Design the cylinder of an upright solvent pump. Heights count from its lower face.

A 19.9 mm piston with a 20 mm lip seal runs in it; the piston's top moves between 24.6 and 84.6 mm. A gland plugs the lower end with a 19.95 mm spigot, 7 mm long, whose O-ring lies at 3 to 5.5 mm. Two M3 screws hold it, 13.2 mm either side of the axis. A 10 mm head plate with an 18.5 mm hole rests its underside at 104 mm, with two M3 screws 12.5 mm either side. Tie rods on the same line leave 35 mm between them.

Solvent enters through a 1/4-28 flat-bottom fitting below the head plate. It leaves upwards through a ball valve: an M10x1 adapter presses a washer (8.8 x 1 mm) 10 mm below the mouth, and a pressed-in seat, 6.58 mm across, stands 26 mm below it. Pressure reaches 17 bar, in solvents up to dichloromethane. 1,200 a year.

Every solvent touches this part and a lip seal runs in it, so it is 316 stainless, turned, with the bore reamed and honed.

The bore is 86 mm deep. It is 20 mm wide up to 85.4 mm, 0.8 mm beyond the piston's highest point, and 19.5 mm over the last 0.6 mm, which the 19.9 mm piston must not reach. Its mouth opens to 21.2 mm over 1.8 mm, so seals slide in uncut, and is back to size before the O-ring. Pressure asks little: 1.7 MPa x (16² + 10²) / (16² - 10²) = 3.9 MPa at the bore of the plain wall. The gland's screws set the 32 mm outside, leaving 1.7 mm of metal towards the bore, 1.1 mm at its flared mouth, and 1.3 mm outwards, 0.8 mm at the chamfered edge.

At 104 mm a shoulder meets the head plate, and an 18 mm spigot goes up through it to 123 mm. The ball valve's 6.5 mm chamber runs down through that spigot into the body, and grips the seat by 0.08 mm. A 4 mm passage joins it to the bore. The inlet port enters that passage at 93 mm, in solid metal above the bore, so the piston never covers it. It lies 45° off the screw line to miss screws and tie rods.

CAD program (CadQuery, mm):

```python
"""Barrel."""

from math import cos, radians, sin
import cadquery as cq

THREADS = {3: (0.5, 2.5), 4: (0.7, 3.3), 4.83: (0.794, 4.1), 5: (0.8, 4.2), 6: (1, 5), 6.35: (0.907, 5.5), 7.94: (1.058, 6.9), 10: (1, 9), 16: (1, 15)}
PORT = 6.35
PORT_DEPTH = 8
SEAL_DEPTH = 10
SEAT_DEPTH = 26
CHAMBER_D = 6.5
SEAT_D = 3
BORE = 20
BARREL_SCREWS = (-12.5, 12.5)
BARREL_D, BARREL_L, BARREL_DEPTH, BARREL_SHOULDER, BARREL_INLET, SPIGOT_D = 32, 123, 86, 104, 93, 18
GLAND_SCREWS = (-13.2, 13.2)
INLET_ANGLE = -45


def holes(body, plane, points, *steps):
    """Holes from the points along the plane's normal; each step is a diameter and a depth."""
    for d, depth in steps:
        body = body.cut(cq.Workplane(plane).pushPoints(points).circle(d / 2).extrude(depth))
    return body


def tapped(body, plane, points, size, depth):
    pitch, core = THREADS[size]
    return holes(body, plane, points, (size, depth), (core, depth + 3 * pitch))


def ports(body, plane, points, passage, size=PORT, depth=PORT_DEPTH):
    """Flat-bottom tube ports, with the passage beyond."""
    pitch, core = THREADS[size]
    return holes(body, plane, points, (size, round(depth - 1.65 * pitch, 1)), (core, depth), passage)


def turned(*steps):
    """A solid of revolution about z from (diameter, z) points."""
    points = [(0, steps[0][1]), *[(d / 2, z) for d, z in steps], (0, steps[-1][1])]
    return cq.Workplane("XZ").polyline(points).close().revolve(360, (0, 0, 0), (0, 1, 0))


def down(z):
    return cq.Plane(origin=(0, 0, z), xDir=(1, 0, 0), normal=(0, 0, -1))


def ball_seat(body, z, passage):
    return holes(body, down(z), [(0, 0)], (10, SEAL_DEPTH - 1.7), (THREADS[10][1], SEAL_DEPTH),
                 (CHAMBER_D, SEAT_DEPTH), (SEAT_D + 1, passage))


barrel = turned((BARREL_D - 1, 0), (BARREL_D, 0.5), (BARREL_D, BARREL_SHOULDER - 0.5), (BARREL_D - 1, BARREL_SHOULDER), (SPIGOT_D, BARREL_SHOULDER),
                (SPIGOT_D, BARREL_L - 0.5), (SPIGOT_D - 1, BARREL_L))
barrel = barrel.cut(turned((BORE + 1.2, 0), (BORE, 1.8), (BORE, BARREL_DEPTH - 0.6), (BORE - 0.5, BARREL_DEPTH - 0.6), (BORE - 0.5, BARREL_DEPTH)))
barrel = ball_seat(barrel, BARREL_L, BARREL_L - BARREL_DEPTH)

x, y = cos(radians(INLET_ANGLE)), sin(radians(INLET_ANGLE))
inlet = cq.Plane(origin=(x * BARREL_D / 2, y * BARREL_D / 2, BARREL_INLET), xDir=(0, 0, 1), normal=(-x, -y, 0))
barrel = ports(barrel, inlet, [(0, 0)], (2.5, BARREL_D / 2))

barrel = tapped(barrel, down(BARREL_SHOULDER), [(0, y) for y in BARREL_SCREWS], 3, 7)
barrel = tapped(barrel, cq.Plane.XY(), [(0, y) for y in GLAND_SCREWS], 3, 9)

result = barrel
```
